A tiny motor drives a servo's gear train through this pinion. Heights are from the end of the motor's nose.

- Shaft: 0.8 mm in diameter, ending at 1.5, with a flat 0.1 mm deep from 0.25 upward.
- Mating wheel: 51 teeth, module 0.15, pressure angle 20 degrees, shift -0.4, 4.65 mm away, toothed from 0.65 to 1.45. Its teeth are made 0.04 mm thinner, which gives the mesh its backlash.
- A plastic roof lies at 1.65, and the space around is 3.4 mm wide.
- The motor gives 6 mN m at stall and reaches 43,000 rpm, with constant reversals.
- The motor's small bearings should not take a pressing force.
- We can't hob below module 0.3 or grind so small a bore.
- One per servo, 30,000 servos a year.

A centre distance of 4.65 mm at module 0.15 makes 62 teeth in all, so the pinion has 11. A shift of +0.4 matches the wheel and keeps so few teeth from being undercut.

Teeth this fine can't be hobbed here. The pinion is moulded from steel powder, sintered and case-hardened to stand the speed and the reversals.

Only about 0.29 mm of steel remains between bore and tooth roots. A press fit would stretch that hard ring and load the motor's bearings. The bore is therefore 0.02 mm larger than the shaft and has a matching flat, which carries the torque; retaining compound keeps the pinion from creeping off. The bore is broached before hardening, with a flared mouth below to find the shaft.

The pinion is 1.4 mm long. It sits 0.1 mm above the nose, ends level with the shaft and covers the wheel's whole face.

CAD program (build123d, mm):

```python
"""Motor pinion; z = 0 is its lower end, 0.1 above the end of the motor's nose. The flat carries the torque and retaining compound keeps it on, so the thin, hard hub is not stretched."""

import math
from collections import namedtuple
from build123d import *

Gear = namedtuple("Gear", "module teeth shift backlash angle", defaults=(0, 20))
MOTOR_PINION = Gear(0.15, 11, 0.4)
CLOSE_PLAY = 0.02
LEAD_IN = 0.3
MOUTH_ANGLE = 60
MOTOR_PINION_L = 1.4
MOTOR_SHAFT_D = 0.8
SHAFT_FLAT = 0.1


def seat(diameter, depth, lead_in, angle=90):
    """A flat-bottomed hole down from z = 0, with a chamfered mouth."""
    radius, flare = diameter / 2, lead_in * math.tan(math.radians(angle / 2))
    with BuildPart(mode=Mode.PRIVATE) as hole:
        with BuildSketch(Plane.XZ):
            Polygon((0, 0), (0, -depth), (radius, -depth), (radius, -lead_in), (radius + flare, 0), align=None)
        revolve(axis=Axis.Z)
    return hole.part


def polar(radius, degrees):
    return radius * math.cos(math.radians(degrees)), radius * math.sin(math.radians(degrees))


def tip_d(gear):
    return gear.module * (gear.teeth + 2 + 2 * gear.shift)


def root_d(gear):
    return gear.module * (gear.teeth - 2.5 + 2 * gear.shift)


def base_r(gear):
    return gear.module * gear.teeth / 2 * math.cos(math.radians(gear.angle))


def half_tooth(gear, radius):
    """Half the angle that an involute tooth fills at a radius."""
    pressure, here = math.radians(gear.angle), math.acos(min(base_r(gear) / radius, 1))
    at_pitch = (math.pi / 2 + 2 * gear.shift * math.tan(pressure) - gear.backlash / gear.module) / gear.teeth
    return math.degrees(at_pitch + math.tan(pressure) - pressure - math.tan(here) + here)


def gear_outline(gear):
    """Involute teeth with round roots, the first tooth on +x."""
    pitch, tip, root = 360 / gear.teeth, tip_d(gear) / 2, root_d(gear) / 2
    foot = root + gear.module * (0.2 if gear.angle == 20 else 0.08)
    start = max(foot, base_r(gear))
    radii = [start + (tip - start) * (k / 4) ** 1.5 for k in range(5)]
    with BuildSketch(mode=Mode.PRIVATE) as outline:
        with BuildLine():
            for middle in (k * pitch for k in range(gear.teeth)):
                rising, falling = ([polar(r, middle + side * half_tooth(gear, r)) for r in radii] for side in (-1, 1))
                half = half_tooth(gear, foot)
                if start > foot:
                    Line(polar(foot, middle - half), rising[0])
                    Line(polar(foot, middle + half), falling[0])
                Spline(*rising)
                ThreePointArc(rising[-1], polar(tip, middle), falling[-1])
                Spline(*falling)
                ThreePointArc(polar(foot, middle + half), polar(root, middle + pitch / 2), polar(foot, middle + pitch - half))
        make_face()
    return outline.sketch


def flatted(diameter):
    """The section of the motor's shaft at its flat, or of a bore that fits it."""
    with BuildSketch(mode=Mode.PRIVATE) as section:
        Circle(diameter / 2)
        with Locations((diameter / 2 - SHAFT_FLAT, 0)):
            Rectangle(diameter, diameter, align=(Align.MIN, Align.CENTER), mode=Mode.SUBTRACT)
    return section.sketch


def pinion_mouth():
    """The lead-in of the motor pinion's bore, up from z = 0; it reaches in as far as the flat."""
    with BuildPart(mode=Mode.PRIVATE) as mouth, Locations(Rotation(180, 0, 0)):
        add(seat(MOTOR_SHAFT_D - 2 * SHAFT_FLAT, MOTOR_PINION_L, LEAD_IN, MOUTH_ANGLE))
    return mouth.part


with BuildPart() as part:
    extrude(gear_outline(MOTOR_PINION), MOTOR_PINION_L)
    extrude(flatted(MOTOR_SHAFT_D + CLOSE_PLAY), MOTOR_PINION_L, mode=Mode.SUBTRACT)
    add(pinion_mouth(), mode=Mode.SUBTRACT)

result = part.part
```
